On our hoist a 4 mm wire rope goes slack each time the load is set down, and loose turns can then climb over each other on the drum. Please design a guard that prevents it.

All sizes are from the drum's axis, which lies level. The rope lies in one layer on a 60 mm core, in a bed 31 mm wide, and leaves straight down, 32 mm in front of the axis. To the right of the bed is an 84 mm flange; 12 mm from the bed's right edge stands the gear case's wall, with two M6 threads 47 mm behind the axis, 28 mm above and below it. Sleeves 15 mm long, 10 mm across, keep the guard off that wall.

It goes on from the left, over a toothed rim of 71.2 mm. The rope may rub on it. 40 a year.

A turn can only cross another if it finds 4 mm of room above it, so the guard is a ring that lies closer than that. The rope's turns measure 68 mm across and the ring's bore 72 mm, which leaves 2 mm. The same bore passes over the 71.2 mm toothed rim at assembly.

I mill it from 25 mm acetal plate, which is kind to a rubbing rope. A laser won't do: acetal this thick melts and burns in the cut, and gives off formaldehyde. The cutter leaves its own radius in the corners where the ears meet the ring, and nothing lies there. Held 15 mm off the wall, it covers the bed to within 3 mm of either edge.

The ring is 96 mm outside. Its lower front part is cut away from 25 mm in front of the axis, so the rope leaves with 5 mm to spare.

Two round ears of 11 mm radius at the back carry 6.6 mm holes for long M6 screws through the sleeves.

The model, in build123d:

```python
"""Rope keeper. A ring round the drum's bed, open where the rope runs off.

The drum's level axis is z here: it points right, toward the gear case, and starts at the ring's left face. x points back, y up.
"""

from build123d import *

DOWN = (0, 0, -1)
SIDES = (-1, 1)
CUT = Mode.SUBTRACT
CLEAR = {3: 3.4, 4: 4.5, 5: 5.5, 6: 6.6, 8: 9, 10: 11, 12: 14}
ROPE_D = 4
DRUM_CORE = 60
KEEPER_BORE, KEEPER_D, KEEPER_T, KEEPER_LIP, KEEPER_EAR_R = DRUM_CORE + 3 * ROPE_D, 96, 25, -25, 11  # so close over the turns that slack ones can't cross
KEEPER_SCREWS = [(47, s * 28) for s in SIDES]


def facing(origin, way, x=None):
    """A place whose z points that way."""
    return Plane(origin, x_dir=x, z_dir=way).location


def outline(points):
    """A closed sketch; a third number rounds that corner."""
    with BuildSketch() as sketch:
        Polygon(*[p[:2] for p in points], align=None)
        for x, y, radius in (p for p in points if len(p) == 3):
            fillet(sketch.vertices().sort_by_distance((x, y, 0))[0], radius)
    return sketch.sketch


def oblong(x0, x1, y0, y1, r=0):
    return outline([(x, y, r) if r else (x, y) for x, y in ((x0, y0), (x1, y0), (x1, y1), (x0, y1))])


def slab(sketch, z0, z1, plane=Plane.XY, mode=Mode.ADD):
    extrude(plane.offset(z0) * sketch, z1 - z0, dir=plane.z_dir, mode=mode)


def block(x0, x1, y0, y1, z0, z1, r=0, mode=Mode.ADD):
    slab(oblong(x0, x1, y0, y1, r), z0, z1, mode=mode)


def rod(d, start, end, mode=Mode.ADD):
    way = Vector(end) - Vector(start)
    add(Solid.make_cylinder(d / 2, way.length, Plane(start, z_dir=way)), mode=mode)


def disc(d, z0, z1, at=(0, 0), mode=Mode.ADD):
    rod(d, (*at, z0), (*at, z1), mode)


def turned(profile, place=Location(), mode=Mode.ADD):
    """Revolves a profile of (radius, z) about the z of a place."""
    revolve(place * (Plane.XZ * outline(profile)), Axis.Z.located(place), mode=mode)


def drilled(at, along, d, depth, **more):
    return {"at": at, "along": along, "d": d, "depth": depth, **more}


def drill(holes):
    """Cuts drilled, reamed and tapped holes, with the drill's point."""
    for hole in holes:
        r, depth = hole.get("ream", hole["d"]) / 2, hole["depth"]
        mouth = [(hole["tap"] / 2, 0), (hole["tap"] / 2, hole["tap_depth"]), (r, hole["tap_depth"])] if "tap" in hole else [(r, 0)]
        if "countersink" in hole:
            mouth = [(hole["countersink"] / 2, 0), (r, hole["countersink"] / 2 - r)]
        turned([(0, 0), *mouth, (r, depth), (0, depth + 0.6 * r)], facing(hole["at"], hole["along"]), CUT)


KEEPER_HOLES = [drilled((*at, KEEPER_T), DOWN, CLEAR[6], KEEPER_T + 2) for at in KEEPER_SCREWS]

with BuildPart() as p:
    disc(KEEPER_D, 0, KEEPER_T)
    for at in KEEPER_SCREWS:
        disc(2 * KEEPER_EAR_R, 0, KEEPER_T, at)
    disc(KEEPER_BORE, 0, KEEPER_T, mode=CUT)
    block(-KEEPER_D, KEEPER_LIP, -KEEPER_D, 0, 0, KEEPER_T, mode=CUT)
    drill(KEEPER_HOLES)

result = p.part
```
